Rear corner upright of a medicine kiosk's welded steel cabinet, on the side where the rear door locks. Heights are from the floor.

- Stands between a base rail (top at 100 mm) and a roof rail (underside at 2,008.8). Both are 40 wide, flush with the cabinet's flank.
- Two side panels, one above the other, each lay an edge flange on the post's front face. Their four M5 screws come from the front, 10 in from the flank, at 228.2, 928.2, 1,180.6 and 1,880.6.
- The rear door shuts against the rear face, from 200 up. Below 197 an apron sheet is welded to that face.
- A steel lock catch, 110 high, is welded to the inner face from 1,010 up. A 500 N pull on the locked door acts there.
- Indoors; painted together with the frame.
- 150 a year.

The post has to fill the corner between two 40 mm rails and give flat faces to the panels, a door and a catch. Square tube does all that as bought, so I take 40 x 40 x 3 in S235, which welds to the rails, and saw it square to 1,908.8.

The 500 N pull acts near mid-height. With both ends welded, the moment is 500 x 1,909 / 8 = 119 N m. The section modulus is about 4,900 mm³, so the stress is 24 MPa.

The panels' screws go straight into the front wall: four M5 threads, 10 mm off the post's centre line towards the flank. Three millimetres give 3.75 turns, enough for a panel at 2 N m, and save nuts that nobody could hold inside a closed tube. The holes are tapped in a jig before welding and plugged while the frame is powder coated.

The part in FreeCAD (millimetres):

```python
"""Lock post. Its origin is at its middle, 1,054.4 above the floor; -Y is the front and +X the cabinet's flank."""

import FreeCAD as App
import Part
from FreeCAD import Vector

SIDES = (-1, 1)
WIDTH = 880
HEIGHT = 2050
SKIN_T = 1.2
SKIN_GAP = 2
TUBE, TUBE_WALL, BASE_H, MID_POST_W = 40, 3, 60, 20
FRAME_X = WIDTH / 2
POST_X = FRAME_X - TUBE / 2
BASE_Z = 40
BASE_TOP = BASE_Z + BASE_H
ROOF_Z = HEIGHT - SKIN_T - TUBE
POST_L = ROOF_Z - BASE_TOP
MID_POST_X = FRAME_X - MID_POST_W / 2
SKIN_H, SKIN_SCREW = POST_L / 2 - SKIN_GAP, 350  # two skins, flange on flange, fill a bay
SKIN_Z = [s * SKIN_H / 2 for s in SIDES]
POST_SCREW_Z = [z + s * SKIN_SCREW for z in SKIN_Z for s in SIDES]


def rounded_bar(w, h, r, length):
    bar = Part.makeBox(w, h, length, Vector(-w / 2, -h / 2, -length / 2))
    return bar.makeFillet(r, [e for e in bar.Edges if e.BoundBox.ZLength > length / 2])


def tube(w, h, wall, length):
    outer = rounded_bar(w, h, wall + 1, length)
    return outer.cut(rounded_bar(w - 2 * wall, h - 2 * wall, 1, length))


width = TUBE
faces = [-1]
x = MID_POST_X - POST_X

post = tube(width, TUBE, TUBE_WALL, POST_L)
for face in faces:
    for z in POST_SCREW_Z:
        hole = Part.makeCylinder(5 / 2, 10, Vector(x, face * TUBE / 2, z), Vector(0, -face, 0))  # M5
        post = post.cut(hole)

result = post
Part.show(result)
```
